Inside a round pod of 101.6 mm clear diameter, one deck a year must carry an aircraft's battery, 36 wide, 72 long, 31 high and 170 g, which slides in from the front and is held by a 16 mm strap. Measured from its underside at the pod's centre, it rests on four M3 points 64 mm square, where spacers clamp it and carry a circuit board 47 mm up; a power board hangs from four M3 studs on a 50 x 40 rectangle. A disconnect socket with two M3 lugs 32 apart sits 43 mm to the rear, its lugs resting 46 mm up, and is pushed down with 50 N, while a fall into the tether loads the deck with 40 N.

The push on the disconnect lies 11 mm behind the rear supports and would tip a plain plate: 50 N x 11 mm = 550 N mm. Two upright beams along the battery's sides therefore rise to a rear wall, and shoulders lead the load to the rear supports. Two columns on that wall, 8 mm across, carry the socket; 25 N on each is about 0.5 MPa. The socket's two solder cups, 5.8 mm across, reach down to 21 mm above the underside. They would touch the back of a plain wall, which is 24.4 mm high, and insulating sleeves on them would not fit. The wall therefore has a notch midway between the columns, 20 mm wide and down to 20 mm above the underside. The cups measure 16.7 mm over both, so about 1.6 mm stays free on each side for the sleeves.

The plate is 2.4 mm thick, with two windows to save weight. The battery's pocket is 77 mm long, which leaves 5 mm for a squeezed foam pad. The pad is 16 mm high and is stuck to the rear wall below the notch, where the wall offers 17.6 mm. The pack drops behind a front rib 4 mm high, and two slots take the strap. Bosses bring the plate to 6.4 mm where the power board's inserts go.

All ribs, walls and columns stand up from one flat face, so the deck prints in PETG without supports on the workshop's own machine. That is the cheapest way to make one.

The model, in CadQuery:

```python
"""Battery deck. The pack slides in from the front, squeezes the pad on the rear wall and drops behind the front rib. Two columns on that wall carry the disconnect socket, here called the arming socket.

The origin is at the underside; BOSS_TOP (the underside) and ARMING_TOP (the socket's top) are heights above the floor under the aircraft.
"""

import cadquery as cq

M3_CLEAR = 3.4
INSERT_D, INSERT_L = 4.0, 5  # heat-set insert M3
INSERT_LEAD = 0.3
SLIDE = 0.5
BOSS_XY, BOSS_D, BOSS_TOP = 32, 8, 323
DECK_W, DECK_T, DECK_RIB, DECK_RIB_T, DECK_CORNER = 72, 2.4, 4, 1.6, 2
DECK_WINDOW, DECK_WINDOW_PITCH = (24, 18), 46
BATTERY = (36, 72, 31)
POCKET_L = 77
BATTERY_Y = (BATTERY[1] - POCKET_L) / 2
STRAP_W = 16
STRAP_SLOT = 2
BEAM_X, BEAM_T, BEAM_H, WALL_H, SHOULDER_W = 21.2, 2, 5, 22, 6.5  # the deck's two beams rise to its rear wall, which carries the arming socket
HANGERS = (50, 40)
ARMING_Y = 43
ARMING_TOP = 372
ARMING_LUGS = 32
ARMING_LUG_T = 3
WALL_NOTCH_W, WALL_NOTCH_Z = 20, 20  # room in the rear wall for the socket's sleeved solder cups; its floor is this far above the underside

guide, end, width = BATTERY[0] / 2 + SLIDE, POCKET_L / 2, 2 * BEAM_X + BEAM_T
back, column_top = end + DECK_RIB_T, ARMING_TOP - ARMING_LUG_T - BOSS_TOP

windows = (
    cq.Workplane("XY")
    .rarray(1, DECK_WINDOW_PITCH, 1, 2)
    .rect(*DECK_WINDOW)
    .extrude(DECK_T)
    .edges("|Z")
    .fillet(2 * DECK_CORNER)
)
deck = (
    cq.Workplane("XY")
    .rect(DECK_W, DECK_W)
    .extrude(DECK_T)
    .edges("|Z")
    .fillet(DECK_W / 2 - BOSS_XY)
    .union(cq.Workplane("XY").rect(width, 2 * back).extrude(DECK_T))
    .cut(windows)
    .faces(">Z")
    .workplane(origin=(0, 0, 0))
    .rarray(2 * BOSS_XY, 2 * BOSS_XY, 2, 2)
    .hole(M3_CLEAR)
    .center(0, BATTERY_Y)
    .rarray(BATTERY[0] + STRAP_SLOT, 1, 2, 1)
    .rect(STRAP_SLOT, STRAP_W + 1)
    .cutThruAll()
)

# ribs round the battery's ends, and bosses
ribs = (
    cq.Workplane("XY", origin=(0, 0, DECK_T))
    .rect(width, 2 * back)
    .rect(2 * guide, POCKET_L)
    .extrude(DECK_RIB)
    .moveTo(0, 0)
    .rect(width, HANGERS[1] - BOSS_D / 2)
    .cutBlind(DECK_RIB)
    .rarray(*HANGERS, 2, 2)
    .circle(BOSS_D / 2)
    .extrude(DECK_RIB)
)
shoulders = (  # shoulders take a push on the socket to the rear supports
    cq.Workplane("XY", origin=(0, (DECK_W + HANGERS[1]) / 4, DECK_T))
    .rarray(2 * BEAM_X + SHOULDER_W, 1, 2, 1)
    .rect(SHOULDER_W, (DECK_W - HANGERS[1]) / 2)
    .extrude(DECK_RIB)
)

beams = (
    cq.Workplane("YZ", origin=(BEAM_X, 0, 0))
    .polyline([
        (-back, 0),
        (back, 0),
        (back, DECK_T + WALL_H),
        (end, DECK_T + WALL_H),
        ((HANGERS[1] + BOSS_D) / 2, DECK_T + BEAM_H),
        (-back, DECK_T + BEAM_H),
    ])
    .close()
    .extrude(BEAM_T / 2, both=True)
    .mirror("YZ", union=True)
)
wall = (
    cq.Workplane("XY")
    .box(width, DECK_RIB_T, DECK_T + WALL_H, centered=(True, False, False))
    .translate((0, end, 0))
)
notch = (  # the notch for the solder cups, open at the top
    cq.Workplane("XY")
    .box(WALL_NOTCH_W, 4 * DECK_RIB_T, WALL_H, centered=(True, True, False))
    .translate((0, end, WALL_NOTCH_Z))
)

columns = (
    cq.Workplane("XY", origin=(0, ARMING_Y, 0))
    .rarray(ARMING_LUGS, 1, 2, 1)
    .circle(BOSS_D / 2)
    .extrude(column_top)
    .center(0, (end - ARMING_Y) / 2)
    .rarray(ARMING_LUGS, 1, 2, 1)
    .rect(BOSS_D, ARMING_Y - end)
    .extrude(column_top)
)

deck = (
    deck.union(ribs)
    .union(shoulders)
    .union(beams)
    .union(wall)
    .cut(notch)
    .union(columns)
    .faces(">Z")
    .workplane(origin=(0, ARMING_Y, 0))
    .rarray(ARMING_LUGS, 1, 2, 1)
    .cskHole(INSERT_D, INSERT_D + 2 * INSERT_LEAD, 90, depth=INSERT_L + 1)
    .faces("<Z")
    .workplane(origin=(0, 0, 0))
    .rarray(*HANGERS, 2, 2)
    .cskHole(INSERT_D, INSERT_D + 2 * INSERT_LEAD, 90, depth=DECK_T + DECK_RIB)
)

result = deck
```
